Thirteen of these hold one toy robot together, 1.3 million a year. A child of five turns them, and at the posed joints they are also the brake.

- They pass 9.4 to 9.6 mm holes in stacks 5 to 9 mm thick. The nut is 6 mm thick, with a 9 × 2 mm thread of 9.0 mm major diameter.
- Clamp is 40 N. Tightening takes at most 0.3 N·m.
- A turning joint tries to undo the thread with 0.4 mN·m per newton of clamp. The nut must not creep loose, yet must start by hand.
- One bracket holds the screw against turning, in a hole 7.8 mm across flats.
- The driver has a 5.7 mm square bit.
- Heads lie in pockets 16.8 mm wide.
- No metal, for cost. Our moulds have no unscrewing cores.

With no unscrewing core, the thread has to leave the mould sideways. The screw is PP, split along its axis between two halves, with flats 7.6 mm apart along the parting line. Those flats also fit the keyed bracket. One slide forms the 6.1 mm square socket and cores the shank to 4.2 mm.

The shank is 17 mm long: 9 mm of stack, 6 mm of nut and 2 mm over. Between the 7 mm thread root and the bore, 40 N gives 1.6 MPa.

The crest is 8.9 mm, except on two 3 mm wide lands at 9.1 mm. These stand 0.1 mm tight in the nut and spring the hollow shank, for about 70 mN·m of drag against the 16 that a turning joint applies at 40 N. They stop 4 mm short of the tip, so a nut starts by hand.

The head is 15.6 mm across and 5.5 mm high, with a 2 mm floor under the socket.

The model, in FreeCAD:

```python
"""Screw."""

import math
import FreeCAD as App
import Part
from FreeCAD import Vector

HOLE_D = 9.6
HOLE_LEAD = 0.4
DRAFT = 1
THREAD_D, THREAD_PITCH, THREAD_DEPTH = 9, 2, 1
THREAD_FLANK, GROOVE_ROOT_W = 30, 0.4
THREAD_RUNOUT = 2  # plain shank under the head
CREST_D = THREAD_D - 0.1  # the nut's thread has the screw's form, with 0.2 of play at the flanks
LOCK_D, LOCK_W = THREAD_D + 0.1, 3
LOCK_L, LOCK_FREE = 13, 4  # from the head; two turns at the tip run free, so that a nut starts by hand
TIP_CHAMFER = 0.8
FACE_DRAFT = 1.5  # on the flat faces of pieces that part along their axis
SCREW_L = 17
HEAD_D, HEAD_H, HEAD_EDGE_R = 15.6, 5.5, 1.1
SOCKET_AF, SOCKET_R = 6.1, 0.6
SOCKET_DEPTH, SOCKET_FLOOR_R = 3.5, 0.4  # leaves a floor of 2 between head and shank
HEAD_ROOT_R = 0.3  # under the head, within the lead of a hole
SHANK_CORE_D, SHANK_FLOOR = 4.2, 2  # bore of the cored shank, and what is left solid at its tip
SHANK_AF = 7.6  # flats along the parting line


def tan(degrees):
    return math.tan(math.radians(degrees))


def rounded_polygon(points, radii):
    """A closed wire through the points, each corner rounded to its radius (0 leaves it sharp)."""
    corners = []
    for i, (point, radius) in enumerate(zip(points, radii)):
        if not radius:
            corners.append((point, None, point))
            continue
        back = (points[i - 1] - point).normalize()
        ahead = (points[(i + 1) % len(points)] - point).normalize()
        half = back.getAngle(ahead) / 2
        reach = radius / math.tan(half)
        middle = point + (back + ahead).normalize() * (radius / math.sin(half) - radius)
        corners.append((point + back * reach, middle, point + ahead * reach))
    edges = []
    for i, (start, middle, end) in enumerate(corners):
        edges.append(Part.LineSegment(corners[i - 1][2], start).toShape())
        if middle is not None:
            edges.append(Part.Arc(start, middle, end).toShape())
    return Part.Wire(edges)


def rounded_square(side, radius, z):
    h = side / 2
    points = [Vector(h, -h, z), Vector(h, h, z), Vector(-h, h, z), Vector(-h, -h, z)]
    return rounded_polygon(points, [radius] * 4)


def helical(points, z, degrees):
    """A section of (radius, height) points, swept up along the thread's helix from where that passes z."""
    path = Part.makeLongHelix(THREAD_PITCH, THREAD_PITCH * degrees / 360, THREAD_D / 2, 0)
    section = Part.makePolygon([Vector(r, 0, h) for r, h in points + points[:1]])
    thread = Part.Wire(path).makePipeShell([section], True, True)
    thread.Placement = App.Placement(Vector(0, 0, z), App.Rotation(Vector(0, 0, 1), 360 * z / THREAD_PITCH))
    return thread


def threaded_shank(length, runout):
    """The shank from z = 0 down to its tip, with its thread and the locking lands toward +x and -x."""
    radius, root, outer = CREST_D / 2, THREAD_D / 2 - THREAD_DEPTH, LOCK_D / 2 + 0.2
    turns = math.ceil((length - runout) / THREAD_PITCH) + 1
    mouth = GROOVE_ROOT_W / 2 + (outer - root) * tan(THREAD_FLANK)
    groove = helical([(root, -GROOVE_ROOT_W / 2), (outer, -mouth), (outer, mouth), (root, GROOVE_ROOT_W / 2)], -runout - turns * THREAD_PITCH, 360 * turns)

    dome = radius * tan(4 * FACE_DRAFT)
    points = [(0, 0), (0, -length), (radius - TIP_CHAMFER, dome - length), (radius, dome + TIP_CHAMFER - length), (radius, 0), (0, 0)]
    profile = Part.makePolygon([Vector(0, -r, z) for r, z in points])
    shank = Part.Face(profile).revolve(Vector(0, 0, 0), Vector(0, 0, 1), 360)

    r, y = LOCK_D / 2, LOCK_W / 2
    x = math.sqrt(r**2 - y**2)
    lands = Part.Wire([
        Part.Arc(Vector(x, -y, 0), Vector(r, 0, 0), Vector(x, y, 0)).toShape(),
        Part.LineSegment(Vector(x, y, 0), Vector(-x, y, 0)).toShape(),
        Part.Arc(Vector(-x, y, 0), Vector(-r, 0, 0), Vector(-x, -y, 0)).toShape(),
        Part.LineSegment(Vector(-x, -y, 0), Vector(x, -y, 0)).toShape(),
    ])
    lands = Part.Face(lands).extrude(Vector(0, 0, -min(LOCK_L, length - LOCK_FREE)))
    return shank.fuse(lands).removeSplitter().cut(groove)


def screw_core(length):
    """The square socket and the hollow of the shank below it."""
    floor = HEAD_H - SOCKET_DEPTH
    inset = SOCKET_DEPTH * tan(DRAFT)
    socket = Part.makeLoft([
        rounded_square(SOCKET_AF, SOCKET_R, HEAD_H),
        rounded_square(SOCKET_AF - 2 * inset, SOCKET_R - inset, floor),
    ], True, True)
    socket = socket.makeFillet(SOCKET_FLOOR_R, [e for e in socket.Edges if e.CenterOfMass.z < floor + 0.01])

    depth = floor + length - SHANK_FLOOR
    bore = Part.makeCone(SHANK_CORE_D / 2, SHANK_CORE_D / 2 - depth * tan(DRAFT), depth, Vector(0, 0, floor), Vector(0, 0, -1))
    return socket.fuse(bore)


length = SCREW_L
flats = SHANK_AF

shank, core = threaded_shank(length, THREAD_RUNOUT), screw_core(length)
cone = (HEAD_D - HOLE_D) / 2 * tan(FACE_DRAFT)
neck = CREST_D / 2 - 0.02
points = [(0, -HOLE_LEAD), (neck, -HOLE_LEAD), (neck, 0), (HOLE_D / 2, 0), (HEAD_D / 2, cone), (HEAD_D / 2, HEAD_H - 4 * cone), (0, HEAD_H)]
profile = rounded_polygon([Vector(r, 0, z) for r, z in points], [0, 0, HEAD_ROOT_R, 0, 0, HEAD_EDGE_R, 0])
body = Part.Face(profile).revolve(Vector(0, 0, 0), Vector(0, 0, 1), 360)
body = body.fuse(shank).cut(core)
for y in (flats / 2, -flats / 2 - HEAD_D / 2):
    body = body.cut(Part.makeBox(HEAD_D, HEAD_D / 2, length, Vector(-HEAD_D / 2, y, -length)))

result = body.removeSplitter()
Part.show(result)
```
